The deck closes the top of a 350 mm round robot vacuum and houses its lift-out dust bin (x right, y forward, z up from the floor under the centre). The 198×82 bin stands between y −78 and 4 above z 22.5, draws air through a 67×13 port at (6, −15, 45.5) on a 35° slope, passes it to the blower through 42×9.5 behind at z 27–36.5, empties downward through 38×21 at (−63, −46.5), and leaves the corner x<−31, y>−9 to a motor. Its catch has two barbs in front, 4 wide at x ±17, with their tops at z 76.9. Chassis pillars end at z 66 at (±116, −54), (±78.5, 50), (±47, 111.5), (−47, −89.5); front-panel bosses, 4.9 across at the root and 4.8 at their ends at z 75.5, come at (±40, 52), (±119, 80), (±62, 128), lid arms at x ±95, a key at (0, 95), the tank's top at z 72.8 behind y −113, its latch's hook with the rear face at (0, −165.3) and the top at z 75.8, the blower's mount at (0, −116), z 63.5, its nozzle's top at z 61.4 under x 38–40, y −106 to −86, the side grilles at radius 172.5–175 from 97.8° to 128.5° off straight ahead, and the bumper to radius 154; 50,000 yearly.

The bin's room and the top surface share so many edges that I make them one PC-ABS moulding with 3 mm walls. That leaves no joint for dust or water to pass.

The well is 200 × 84 mm at the top, at least 1 mm clear of the bin all round, and tapers 0.6° so that both the mould and the bin release. The parting lies at the rim. Only the blower port and the two 5 × 5 mm catch windows need slides. A sloping notch ahead of the well lets a thumb reach the bin's catch.

Seven bosses reach down 12 mm to the chassis pillars. Six cups take the front panel's bosses, and their screws come from below, out of sight.

Ribs under the skin do the other jobs: one catches the tank's latch, an arc holds the blower's mount down, and six stiffen the span over the tank. In front the deck ends at about 152 mm radius, so the bumper can move back freely.

The part in build123d (millimetres):

```python
"""Deck."""

import functools
import math
from build123d import *

WALL = 3.0  # chassis and deck
SKIN = 2.0  # the notch's wall, the cups' floors and the rib over the blower's nozzle
DRAFT = 0.6
PLAY = 0.3  # between mouldings that pass each other
SQUEEZE, FOAM_SQUEEZE = 0.2, 0.3  # of rubber and of foam
BIG_L = 9.5
BIG_PILOT = 2.3
BIG_CLEAR = 3.2
BIG_BORE = 6.4
BIG_BOSS = 6.4
SMALL_L = 6.5
SMALL_PILOT = 1.7
SMALL_CLEAR = 2.4
SMALL_BORE = 4.7
SMALL_BOSS = 4.8


def polar(r, bearing):
    return r * math.sin(math.radians(bearing)), r * math.cos(math.radians(bearing))


def both(*points):
    """Each point on the right, then its twin on the left."""
    return [(side * x, y) for x, y in points for side in (1, -1)]


def lean(height, angle=DRAFT):
    return height * math.tan(math.radians(angle))


R = 175
BELLY = 12
SEAM = 78
DECK = 81
RIM = 83
TOP = 84.5
FLOOR_TOP = 26
GRILLE_T = 2.5
BODY_END = 97.8  # bearing at which the fixed side wall begins
DECK_FRONT_R, RIM_R = 152, 171
DECK_NOTCH = (152, -13)
BAND_Z = 73.2  # lower edge of the deck's skirt over the tank
WELL_X, WELL_FRONT, WELL_REAR, WELL_FLOOR, WELL_CORNER = 100, 5, -79, 22.5, 4
SLOPE, SLOPE_Z, SLOPE_END = 35, 59.5, -26.5
PORT_X, PORT_Y, PORT_L, PORT_W = 6, -15, 67, 13
BULGE_END, BULGE_ARC, BULGE_BLEND = -31, [(-8.8, 56), (-5.5, 69.5), (5.5, 79.5)], 4
NOTCH_X, NOTCH_Y, NOTCH_Z = (13.5, 9), 15, (72, 77.8)  # half width and floor at the well, and at its end
CATCH_X, CATCH_W, CATCH_Z = 17, 5, (72, 77)
PINHOLES, PINHOLE_D = both((12, 29)), 1.5
FINGER_X, FINGER_Y, FINGER_DEPTH = 15, (-168, -158), 1.2
FAN_PORT_X, FAN_PORT_Z = 21, (27, 36.5)
EMPTY_PORT = (-84, -42, -63, -34)
HINGE_Y = 54
HINGE_Z = 74
ARM_X = (90.5, 99.5)
LUG_T, LUG_W, SLOT_Y = 3.4, 14, 25
WASHER_T = 1.5
PANEL_EDGE = 42.5
KEY_Y = 95
KEY_D = 24
PANEL_SCREWS, PANEL_BOSS_Z = both((40, 52), (62, 128), (119, 80)), 75.5
GRILLE_HIGH_END = 128.5
FLAP_Y = -58
TANK_FRONT = -113
LATCH_X = 21
LATCH_BACK = -163
DECK_SCREWS, DECK_BOSS_Z = both((116, -54), (78.5, 50), (47, 111.5)) + [(-47, -89.5)], 66
FAN_Y = -116
FAN_Z = (41.4, 61.4, 74)
FAN_NOZZLE = (44, -106, -86)
MOUNT_D, MOUNT_T = (34, 48), 3
MOUNT_GAP = MOUNT_T * (1 - FOAM_SQUEEZE)
DUCT = [(38, -109.3), (130, -109.3), (167, -39), (152, -39), (126, -68), (111, -83.5), (38, -83.5)]
SIDE = Plane.YZ  # sketch in y and z, extrude along x
FRONT = Plane((0, 0, 0), x_dir=(-1, 0, 0), z_dir=(0, 1, 0))  # sketch in -x and z, extrude along y
FAR = 200


def rect(x0, x1, y0, y1, r=0):
    with BuildSketch() as sketch:
        with Locations(((x0 + x1) / 2, (y0 + y1) / 2)):
            RectangleRounded(abs(x1 - x0), abs(y1 - y0), r) if r else Rectangle(abs(x1 - x0), abs(y1 - y0))
    return sketch.sketch


def gathered(sketches):
    """Outlines that don't touch, as one sketch."""
    return Sketch([face for sketch in sketches for face in sketch.faces()])


def grown(box, by):
    return box[0] - by, box[1] + by, box[2] - by, box[3] + by


def discs(points, d, bore=0):
    with BuildSketch() as sketch:
        with Locations(*points):
            Circle(d / 2)
            if bore:
                Circle(bore / 2, mode=Mode.SUBTRACT)
    return sketch.sketch


def disc(d, at=(0, 0), bore=0):
    return discs([at], d, bore)


def stadium(at, length, width):
    with BuildSketch() as sketch:
        with Locations(at):
            SlotOverall(length, width)
    return sketch.sketch


def outline(points, r=0, grow=0):
    """A polygon, its sides moved out by grow and its corners rounded."""
    if sum(a[0] * b[1] - a[1] * b[0] for a, b in zip(points, [*points[1:], points[0]])) < 0:
        points = points[::-1]
    with BuildSketch() as sketch:
        Polygon(*points, align=None)
        if grow:
            offset(amount=grow, kind=Kind.INTERSECTION)
        if r:
            fillet(sketch.vertices(), r)
    return sketch.sketch


def curved(*steps):
    """A closed outline: a point is reached by a line, a pair of points by an arc through the first."""
    here, edges = steps[0], []
    for step in [*steps[1:], steps[0]]:
        if isinstance(step[0], tuple):
            edges.append(Edge.make_three_point_arc(here, *step))
            here = step[1]
        elif math.dist(here, step) > 1e-6:
            edges.append(Edge.make_line(here, step))
            here = step
    face = Face(Wire(edges))
    return Sketch([face if face.normal_at().Z > 0 else -face])


def sector(r0, r1, a0, a1):
    middle = (a0 + a1) / 2
    return curved(polar(r1, a0), (polar(r1, middle), polar(r1, a1)), polar(r0, a1), (polar(r0, middle), polar(r0, a0)))


def mirrored(sketch):
    """A sketch on the right with its twin on the left."""
    return sketch + sketch.mirror(Plane.YZ)


def toward(bearing):
    """Turns what lies straight ahead to a bearing."""
    return Rot(0, 0, -bearing)


def prisms(sketch, z0, z1, draft=DRAFT, plane=Plane.XY):
    """The sketch at z0, extruded to z1 and narrowing by its draft."""
    solids, way = [], math.copysign(1, z1 - z0)
    for face in sketch.faces():
        solid = Solid.extrude(Pos(0, 0, z0) * face, (0, 0, z1 - z0))
        if draft:
            sides = [f for f in solid.faces() if abs(f.normal_at().Z) < 0.5]
            solid = solid.draft(sides, Plane((0, 0, z0), z_dir=(0, 0, way)), draft)
        solids.append(plane.location * solid)
    return solids


def prism(sketch, z0, z1, draft=DRAFT, plane=Plane.XY):
    return prisms(sketch, z0, z1, draft, plane)[0]


def pad(sketch, z0, z1, draft=DRAFT, plane=Plane.XY):
    add(prisms(sketch, z0, z1, draft, plane))


def pocket(sketch, z0, z1, draft=DRAFT, plane=Plane.XY):
    add(prisms(sketch, z0, z1, draft, plane), mode=Mode.SUBTRACT)


def keep(sketch, z0, z1, draft=DRAFT, plane=Plane.XY):
    add(prism(sketch, z0, z1, draft, plane), mode=Mode.INTERSECT)


def holes(points, d, z0, z1, plane=Plane.XY):
    pocket(discs(points, d), z0, z1, 0, plane)


def drill(*sets):
    """Sets of holes (points, diameter, z0, z1) as one feature."""
    add([solid for points, d, z0, z1 in sets for solid in prisms(discs(points, d), z0, z1, 0)], mode=Mode.SUBTRACT)


def turned(profile, at=(0, 0), a0=0, a1=360):
    """A profile in r and z, revolved about an upright axis from one bearing to another."""
    face = (outline(profile) if isinstance(profile, list) else profile).faces()[0]
    return Pos(*at) * toward(a1) * Solid.revolve(SIDE.location * face, a1 - a0, Axis.Z)


def screw_bosses(*sets, big=False):
    """Sets of bosses (points, z0, z1), cored from their free end at z1."""
    boss, pilot, length = (BIG_BOSS, BIG_PILOT, BIG_L) if big else (SMALL_BOSS, SMALL_PILOT, SMALL_L)
    add([solid for points, z0, z1 in sets for solid in prisms(discs(points, boss + 2 * lean(abs(z1 - z0))), z0, z1)])
    drill(*[(points, pilot, z1, z1 - math.copysign(min(abs(z1 - z0) + 1.9, length + 1), z1 - z0)) for points, z0, z1 in sets])


def screw_towers(points, z0, z1, seat, mouth, big=True):
    """Hollow towers from z0 to z1, open at mouth, with a floor that is seat thick. Here the panel's boss goes in at mouth, and its screw comes through the floor from the other side."""
    bore, way = (BIG_BORE if big else SMALL_BORE) + 2 * lean(abs(z1 - mouth) - seat), math.copysign(1, z1 - z0)
    pad(discs(points, bore + 3), z0, z1)
    pocket(discs(points, bore), mouth, z1 - way * seat)
    holes(points, BIG_CLEAR if big else SMALL_CLEAR, mouth, z1)


def slope_z(y):
    return SLOPE_Z + lean(y - WELL_FRONT, SLOPE)


@functools.cache
def bin_well(grow=0):
    """The room of the dust bin, grown all round."""
    drop = grow / math.cos(math.radians(SLOPE))
    edge = SLOPE_END + grow
    with BuildPart() as bulge:
        low, middle, high = [(y + grow * math.cos(a), z - grow * math.sin(a)) for (y, z), a in zip(BULGE_ARC, (0.05, 0.45, 1.05))]
        pad(curved((low[0] - 1, 35), low, (middle, high), (20, high[1]), (20, 35)), -2 * WELL_X, 0, 0, SIDE)
        keep(rect(-FAR, BULGE_END - grow + 1, -50, 50), 35, TOP, 2)
        end = bulge.faces().sort_by(Axis.X)[-1]
        fillet([e for e in end.edges() if e.center().Y < WELL_FRONT and e.center().Z > 40], max(BULGE_BLEND - grow, 1))
    with BuildPart() as well:
        pad(rect(*grown((-WELL_X, WELL_X, WELL_REAR, WELL_FRONT), grow), max(WELL_CORNER + grow, 1.5)), DECK, WELL_FLOOR - grow)
        pocket(outline([(edge - lean(25), 14), (edge, slope_z(edge) - drop), (15, slope_z(15) - drop), (15, 14)]), -FAR, FAR, 0, SIDE)
        add(bulge.part, mode=Mode.SUBTRACT)
    return well.part


def finger_notch(grow=0):
    """A thumb presses the bin's catch from here."""
    start, end = WELL_FRONT + (1 if grow else -1), NOTCH_Y + grow
    along = lambda pair, y: pair[0] + (pair[1] - pair[0]) * (y - WELL_FRONT) / (NOTCH_Y - WELL_FRONT)
    ramp = outline([(start, along(NOTCH_Z, start) - 1.2 * grow), (end + 1, along(NOTCH_Z, end + 1) - 1.2 * grow), (end + 1, DECK), (start, DECK)])
    (x0, y0), (x1, y1) = [(along(NOTCH_X, y) + grow, y) for y in (start, end)]
    return prism(ramp, -FAR, FAR, 0, SIDE) & prism(outline([(-x0, y0), (x0, y0), (x1, y1), (-x1, y1)]), DECK, 60, 2)


def flap_opening(inset):
    x0, x1, y0, y1 = EMPTY_PORT
    return rect(x0 + inset, x1 - inset, FLAP_Y + inset / 2, y1 - inset, 2)


HUB_FACES = ARM_X[0] + lean(TOP - HINGE_Z), ARM_X[1]


def hinge_lugs():
    """From and to, along x, of the two lugs at an arm; a friction washer is squeezed against each."""
    gap = WASHER_T * (1 - SQUEEZE) - lean(DECK - HINGE_Z)
    return [(HUB_FACES[0] - gap - LUG_T, HUB_FACES[0] - gap), (HUB_FACES[1] + gap, HUB_FACES[1] + gap + LUG_T)]


rim_end = polar(R, BODY_END)
skirt_end = polar(R, GRILLE_HIGH_END)[1] - PLAY - lean(SEAM - BELLY)
with BuildPart() as deck:
    add(turned([(0, SEAM), (R - GRILLE_T, SEAM), (R - GRILLE_T + 0.1, BAND_Z), (R - 0.1, BAND_Z), (R, SEAM), (R - 0.8, RIM - 0.5), (R - 1.4, RIM), (RIM_R + 0.6, RIM), (RIM_R, DECK), (0, DECK)]))
    pocket(rect(-FAR, FAR, skirt_end, FAR), BELLY, SEAM)
    beyond = (2 * rim_end[0] - DECK_NOTCH[0], 2 * rim_end[1] - DECK_NOTCH[1])
    pocket(outline([*both(DECK_NOTCH), (-beyond[0], beyond[1]), (-FAR, FAR), (FAR, FAR), beyond]) - disc(2 * DECK_FRONT_R + 1), RIM, SEAM)
    add(bin_well(WALL))
    add(finger_notch(SKIN))
    add(bin_well(), mode=Mode.SUBTRACT)
    add(finger_notch(), mode=Mode.SUBTRACT)
    pocket(stadium((PORT_X, PORT_Y), PORT_L, PORT_W), SLOPE_Z, FLOOR_TOP)  # suction port
    pocket(flap_opening(2), BELLY, FLOOR_TOP, 0)
    pocket(rect(-FAN_PORT_X, FAN_PORT_X, *FAN_PORT_Z, 2), WELL_REAR - 5, WELL_REAR + 5, 0, FRONT)
    pocket(mirrored(rect(CATCH_X - CATCH_W / 2, CATCH_X + CATCH_W / 2, *CATCH_Z)), WELL_FRONT - 1, WELL_FRONT + 4, 0, FRONT)
    pocket(rect(-FINGER_X, FINGER_X, *FINGER_Y), DECK, DECK - FINGER_DEPTH, 55)
    holes(PINHOLES, PINHOLE_D, SEAM, DECK)
    pocket(mirrored(rect(ARM_X[0] - 1, ARM_X[1] + 1, SLOT_Y, HINGE_Y) + rect(hinge_lugs()[0][0] - 0.5, hinge_lugs()[1][1] + 0.5, PANEL_EDGE + 1, HINGE_Y + LUG_W / 2 + 0.5)), SEAM, DECK, 0)
    holes([(0, KEY_Y)], KEY_D + 5, SEAM, DECK)
    screw_towers(PANEL_SCREWS, SEAM, PANEL_BOSS_Z - SKIN, SKIN, DECK)
    screw_bosses((DECK_SCREWS, SEAM, DECK_BOSS_Z), big=True)
    pad(rect(-LATCH_X, LATCH_X, LATCH_BACK - 4.6, LATCH_BACK - 2.6), SEAM, BAND_Z)  # the tank's latch hooks ahead of this rib, as the tank draws out to the rear
    pad(Pos(0, FAN_Y) * sector(MOUNT_D[0] / 2 + 2.5, MOUNT_D[0] / 2 + 4.5, -55, 235), SEAM, FAN_Z[1] + MOUNT_GAP)  # holds the blower down
    pad(rect(DUCT[0][0], DUCT[0][0] + SKIN, FAN_NOZZLE[1], FAN_NOZZLE[2]), SEAM, FAN_Z[1] + PLAY)  # shuts the duct over the nozzle
    pad(mirrored(sector(R - GRILLE_T - 2, R - GRILLE_T - PLAY, BODY_END + 1, BODY_END + 4.5)), SEAM, BAND_Z + 2)  # backs the grilles
    pad(gathered(mirrored(rect(x - 0.8, x + 0.8, -math.sqrt((R - 6) ** 2 - x * x), TANK_FRONT - 2)) for x in (48, 72, 96)), SEAM, BAND_Z + 1)  # ribs over the tank

result = deck.part
```
